Between the two low side bars of a bedside table runs a single bar that stops the legs from spreading. It is also the natural place to rest a foot.

Measured from the table's middle, 64 mm above the floor:

- Each side bar has a shallow housing whose floor is 205.5 mm from the middle. It is 28.2 mm wide, 1.5 mm deep, and open above and below. The side bar is 30 mm high.
- In each housing floor is a mortise 18.2 mm wide, 8 mm high and 21.5 mm deep, centred.
- It must carry 500 N down from a foot, anywhere along its length.
- It stands in a heated bedroom and gets touched by bare feet.
- The table needs one; the yearly number is 600.

The worst foot load for bending is at the middle: 500 N × 411 mm / 4 = 51,400 Nmm. Height counts most against that, so I use the full 30 mm of the side bars. With the 28 mm that fits the housings, the stress is about 12 MPa, comfortable for acacia.

A foot close to one end puts nearly all 500 N on one tenon. The tenon is 18 mm wide, 7.8 mm high and 20.5 mm long, with round edges, and has 127 mm² of section. The average shear is 4 MPa. It lies flat because the mortise in the side bar runs along that bar's grain. It stops 1 mm short of the mortise's floor, so the shoulders seat first.

The length between shoulders is 411 mm. The four long edges are rounded 1.5 mm for bare feet. The bar is cut from stock planed with those soft edges, and both tenons are routed on end, with a 1 mm lead-in for the final glue-up. It is painted with the frame.

The part in FreeCAD (millimetres):

```python
"""Cross stretcher, drawn lying on its side: Y points up in the table, and the origin is the bar's middle."""

import FreeCAD as App
import Part
from FreeCAD import Vector

TOP_W = 500
OVERHANG = 12
CASE_W = TOP_W - 2 * OVERHANG
LEG = 40
LEG_X = (CASE_W - LEG) / 2
EASE = 1.5  # radius of the softened edges
STRETCHER_W = 28
STRETCHER_H = 30
CROSS_L = 2 * (LEG_X + EASE) - STRETCHER_W  # housed as deep as the soft edges reach, so the joints close
GLUE = 0.2  # play in a glued joint
MORTISE_W = 8
TENON_T = MORTISE_W - GLUE
TENON_W = 18
TENON_L = 22
TENON_LEAD = 1

end_x = CROSS_L / 2 + TENON_L - EASE
r = TENON_T / 2
s = TENON_W / 2 - r
p1 = Vector(-end_x, r, -s)
p2 = Vector(-end_x, r, s)
p3 = Vector(-end_x, -r, s)
p4 = Vector(-end_x, -r, -s)
profile = Part.Wire([
    Part.LineSegment(p1, p2).toShape(),
    Part.Arc(p2, Vector(-end_x, 0, s + r), p3).toShape(),
    Part.LineSegment(p3, p4).toShape(),
    Part.Arc(p4, Vector(-end_x, 0, -s - r), p1).toShape(),
])
tenons = Part.Face(profile).extrude(Vector(2 * end_x, 0, 0))

bar = Part.makeBox(
    CROSS_L, STRETCHER_H, STRETCHER_W,
    Vector(-CROSS_L / 2, -STRETCHER_H / 2, -STRETCHER_W / 2),
)
long_edges = [e for e in bar.Edges if abs(e.tangentAt(e.FirstParameter).x) > 0.99]
bar = bar.makeFillet(EASE, long_edges)

result = bar.fuse(tenons).removeSplitter()
end_edges = [e for e in result.Edges if abs(abs(e.CenterOfMass.x) - end_x) < 1e-4]
result = result.makeChamfer(TENON_LEAD, end_edges)

Part.show(result)
```
